On the right of a filter press's base, one bar ties the upright to the rib under the plates. Datum: front end, outer face, underside; mm.

- Frame here: 366 long, 50 high.
- Front bar: takes a 6 mm pin at height 31, 7.5 in.
- Deck on top to y 230; M3 holes at y 11 and 219.
- Upright on top, y 230 to 366, with M6 threads 17 deep at y 270 and 349, 7.5 in.
- Rib, against the inner face at y 314: two 6 mm pins standing out 9, at heights 8 and 38.
- Rear bar, also inside, at y 358.5: a like pin at height 31, M4 threads at 19 and 43.
- Rear case wall, outside, behind y 351: M3 screw at y 359, height 7.

Clamping pulls the upright up and pushes the rib down with 2,590 / 2 = 1,295 N. Spills reach it. 40 a year.

The clamp force closes its loop here: the upright pulls up at two bolts and the rib pushes down between them. I use 15 x 50 mm flat bar in 6061-T6, on edge, sawn to 366 mm, drilled in a jig and anodised.

Between bolts 79 mm apart, 1,295 N x 44 x 35 / 79 = 25,200 N mm. The rib's pin holes leave about 5,100 mm³ there, so the stress is 5 MPa.

The upright's M6 bolts pass through the full height from below, in 6.6 mm holes with 4.2 mm of metal on each side. The bolts then pull directly on the upright, and no thread in this bar carries the clamp force.

The rib's two pins share its load: 1,295 / (2 x 6 x 9) = 12 MPa on the hole walls. Their holes stop 5 mm short of the outer face.

The two M4 screws into the rear bar are countersunk, because the case wall lies flat over them.

CAD program (OpenSCAD, mm):

```openscad
// Right rim. The finished model's origin is the middle of the bar.
// The positions below count from the middle of the press (x), its front edge (y)
// and the bench (z): the bar's front end is at y 15, its outer face at x 126,
// its underside at z 16.

$fn = 96;
eps = 0.01;

PITCH_3 = 0.5;
CLEAR_4 = 4.5;
CLEAR_6 = 6.6;
HALF = 126;
BACK = 381;
FOOT_H = 16;
RIM_H = 50;
RIM_T = 15;
RIM_TOP = FOOT_H + RIM_H;
INNER = HALF - RIM_T;
RIM_X = HALF - RIM_T / 2;
// heights of the frame's joints
RIB_DOWELS = [24, 54];
CORNER_DOWEL = 47;
CORNER_SCREWS = [35, 59];
PRESS_Y = 320;
TRAVEL = 210;
SLED_L = 38;
CAP_L = 10;
DRIVE_HALF = (TRAVEL + SLED_L) / 2 + CAP_L;
BRACKET_T = 10;
BRACKET_Y = DRIVE_HALF + BRACKET_T / 2;
YOKE_Y = -25;
LOWER_DRIVE_Y = PRESS_Y - TRAVEL / 2;
UPPER_DRIVE_Y = LOWER_DRIVE_Y + YOKE_Y;
RIB_Y = UPPER_DRIVE_Y + BRACKET_Y;
FOOT_BOLTS = [285, 364];
COVER_SCREW_Y = 374;
COVER_SCREW_Z = 23;
DECK_SCREWS = [26, 234];
CORNER_Y = BACK - RIM_T / 2;

// Ways for a hole's z axis to point out of the rim
RIGHT = [0, 90, 0];
LEFT = [0, -90, 0];
FRONT = [90, 0, 0];

// A hole down along -z from the origin
module drill(d, depth) {
    translate([0, 0, -depth])
        cylinder(d = d, h = depth + eps);
}

// A blind thread over its deeper core hole.
module tap(m, pitch, depth) {
    drill(m, depth);
    drill(m - pitch, depth + 3 * pitch);
}

module countersink(m, clear, depth) {
    drill(clear, depth);
    translate([0, 0, -0.62 * m])
        cylinder(r1 = m / 2, r2 = 1.12 * m + eps, h = 0.62 * m + eps);
}

translate([-RIM_X, -(RIM_T + BACK) / 2, -(FOOT_H + RIM_H / 2)])
difference() {
    translate([INNER, RIM_T, FOOT_H])
        cube([RIM_T, BACK - RIM_T, RIM_H]);

    // Deck screws
    for (y = DECK_SCREWS)
        translate([RIM_X, y, RIM_TOP])
            tap(3, PITCH_3, 7.5);

    // Cover screw
    translate([HALF, COVER_SCREW_Y, COVER_SCREW_Z])
        rotate(RIGHT)
            tap(3, PITCH_3, 7.5);

    // Screws into the rear rim
    for (z = CORNER_SCREWS)
        translate([HALF, CORNER_Y, z])
            rotate(RIGHT)
                countersink(4, CLEAR_4, RIM_T + eps);

    // Dowel to the front rim
    translate([RIM_X, RIM_T, CORNER_DOWEL])
        rotate(FRONT)
            drill(5.98, 12);

    // Dowels to the rib and the rear rim
    for (z = RIB_DOWELS)
        translate([INNER, RIB_Y, z])
            rotate(LEFT)
                drill(6, 10);
    translate([INNER, CORNER_Y, CORNER_DOWEL])
        rotate(LEFT)
            drill(6, 10);

    // Foot bolts
    for (y = FOOT_BOLTS)
        translate([RIM_X, y, RIM_TOP])
            drill(CLEAR_6, RIM_H + eps);
}
```
